Each gripper of a classroom robot has two fingers, and one shape must serve both sides when turned over; 2,000 are needed a year. From its pivot, a 2.5 mm pin, with x toward the tip and y outward when shut, a 4.4 mm high link pulls at (40, 3.5) on a 2 mm pin with up to 92 N, and a rubber pad 13.7 mm long and 10 mm high is glued on from x 55.5, its back at y −4.4 and its gripping face near −8.2. The finger swings 20° outward in a slot 10.1 mm high, must clear the gripper's body, which fills y below 3.05 from x 11 to 37, and presses hardest on a 35 mm wide part, with 36 N at the pad's heel. A screw ear of the body, 2.2 mm thick, reaches over the finger's path from x 28.7 to 34.3 and out to y 9.6, its underside 5 mm above the slot's middle.

The finger has to leave its slot, pass outside the body and come back in to the middle. It is therefore a cranked bar, milled from 6061-T6 as one profile 10 mm high. That height leaves 0.1 mm in the slot and guides the finger over its full depth.

Along the body the bar is 2.8 mm thick and starts at y 3.35, a gap of 0.3 mm. Under the body's ear a bar of full height would have no gap: its top would also be 5 mm above the slot's middle, and the 0.05 mm that the slot lets it rise is enough to make it rub, or catch on the ear's edge as it closes. From x 27.5 to 36, which takes in all that passes under the ear, the top and the underside are therefore milled 0.3 mm deep. Play on the pivot pin can lift the bar some 0.1 mm more there, so about half of that gap always stays free, and the ear keeps its full thickness for its screw. Because the profile and the two reliefs are the same from above and below, the piece works on either side.

The link enters a central slot 4.7 mm high, so it pulls without twisting the finger. Two straps remain there, 5.3 mm high in all and 4.7 mm at the reliefs, and they are the weakest place: even if the reliefs had to bear the full moment at the link's pin, 36 N x 18 mm / 6.14 mm³ = 106 MPa, well below what 6061-T6 bears. The arm is 18 mm because on the 35 mm part the finger stands 17° open, which puts the pad's heel that far ahead of the pin.

The pad's seat ends in a small lip at the tip, which stops the rubber from being pushed off forward. The pivot hole is 0.03 mm over its pin; the link's pin is held tight in the finger.

CAD program (FreeCAD, mm):

```python
"""Finger. Drawn shut, about its pivot; the right finger is the left one turned over."""

import FreeCAD as App
import Part
from FreeCAD import Vector
from math import acos, atan2, cos, hypot, pi, sin, sqrt, tan

LEAD_IN = 0.3
SLIP = 0.03
FINGER_AT = (-21, 8.2)
FINGER_H = 10
FINGER_AXLE = 2.5
FINGER_PIN = (40, 3.5)
FINGER_EYE = 2.4
FINGER_Y = 4.75
FINGER_T = 2.8
FINGER_KNEE = 52
FINGER_PAD = 55.5
FINGER_TIP = 71.5
FINGER_NOSE = -7.3
FINGER_RELIEF = (27.5, 36, 0.3)  # from, to, depth: clears the ear of the gripper's body
PAD_L = 13.7
PAD_T = 3.8
LINK_H = 4.4
LINK_PLAY = 0.15
PIN_D = 2


def outline(corners):
    """A face through corners (x, y) or (x, y, fillet radius), anticlockwise."""
    points = [Vector(c[0], c[1], 0) for c in corners]
    edges, starts, ends = [], [], []
    for i, corner in enumerate(corners):
        p = points[i]
        start = end = p
        if len(corner) == 3:
            radius = corner[2]
            back = (points[i - 1] - p).normalize()
            ahead = (points[(i + 1) % len(points)] - p).normalize()
            half = back.getAngle(ahead) / 2
            start = p + back * (radius / tan(half))
            end = p + ahead * (radius / tan(half))
            middle = p + (back + ahead).normalize() * (radius / sin(half) - radius)
            edges.append([Part.Arc(start, middle, end).toShape()])
        else:
            edges.append([])
        starts.append(start)
        ends.append(end)
    for i in range(len(corners)):
        edges[i].append(Part.makeLine(ends[i], starts[(i + 1) % len(corners)]))
    return Part.Face(Part.Wire([e for group in edges for e in group]))


def strung(circles):
    """A face whose edge runs anticlockwise from circle (x, y, r) to circle on tangents; r < 0 is hollow, r = 0 a corner."""
    pairs = list(zip(circles, circles[1:] + circles[:1]))
    normals = [atan2(b[1] - a[1], b[0] - a[0]) - acos((a[2] - b[2]) / hypot(b[0] - a[0], b[1] - a[1])) for a, b in pairs]
    on = lambda c, angle: Vector(c[0] + c[2] * cos(angle), c[1] + c[2] * sin(angle), 0)
    edges = []
    for (a, b), before, after in zip(pairs, normals[-1:] + normals, normals):
        sweep = (after - before) % (2 * pi) - (2 * pi if a[2] < 0 else 0)
        if a[2]:
            edges.append(Part.Arc(on(a, before), on(a, before + sweep / 2), on(a, after)).toShape())
        edges.append(Part.makeLine(on(a, after), on(b, after)))
    return Part.Face(Part.Wire(edges))


def reamed(x, y, d):
    """The cutter for a reamed through hole, with its lead-in at the top face."""
    top = FINGER_H / 2
    section = [(0, top), (d / 2 + LEAD_IN, top), (d / 2, top - LEAD_IN), (d / 2, -top), (0, -top), (0, top)]
    face = Part.Face(Part.makePolygon([Vector(x + r, y, z) for r, z in section]))
    return face.revolve(Vector(x, y, 0), Vector(0, 0, 1), 360)


PAD_SEAT = PAD_T - FINGER_AT[1]

inner, outer, nose, slot = FINGER_Y - FINGER_T / 2, FINGER_Y + FINGER_T / 2, FINGER_PAD + PAD_L, LINK_H / 2 + LINK_PLAY
x, bulge = FINGER_PIN[0], inner - FINGER_PIN[1] + FINGER_EYE * sqrt(2)

root = strung([(0, 0, 2.6), (10, inner - 2, -2), (12, inner, 0), (12, outer, 0), (7.5, outer - 2, 2)])
arm = outline([(12, inner), (x - bulge, inner, 1.6), (x, inner - bulge, FINGER_EYE), (x + bulge, inner, 1.6), (FINGER_KNEE - 1.5, inner, 3), (FINGER_PAD, inner - 3, 2.1), (FINGER_PAD, PAD_SEAT),
               (nose, PAD_SEAT, 1.6), (nose, FINGER_NOSE), (FINGER_TIP, FINGER_NOSE, 0.6), (FINGER_TIP, FINGER_NOSE + 3.5, 2), (FINGER_KNEE, outer, 3), (12, outer)])
up = Vector(0, 0, FINGER_H)
finger = root.extrude(up).fuse(arm.extrude(up)).removeSplitter()
finger.translate(Vector(0, 0, -FINGER_H / 2))

pocket = Part.makeBox(19.2, outer, 2 * slot, Vector(FINGER_PIN[0] - 15, 0, -slot))
pocket = pocket.makeFillet(1.55, [e for e in pocket.Edges if e.BoundBox.YLength > outer / 2])
finger = finger.cut(pocket)

start, end, depth = FINGER_RELIEF
for z in (-FINGER_H / 2 - 1, FINGER_H / 2 - depth):  # on both faces, as the right finger is turned over
    finger = finger.cut(Part.makeBox(end - start, outer, 1 + depth, Vector(start, 0, z)))

finger = finger.cut(reamed(0, 0, FINGER_AXLE + SLIP))
finger = finger.cut(reamed(*FINGER_PIN, PIN_D))

result = finger.removeSplitter()
Part.show(result)
```
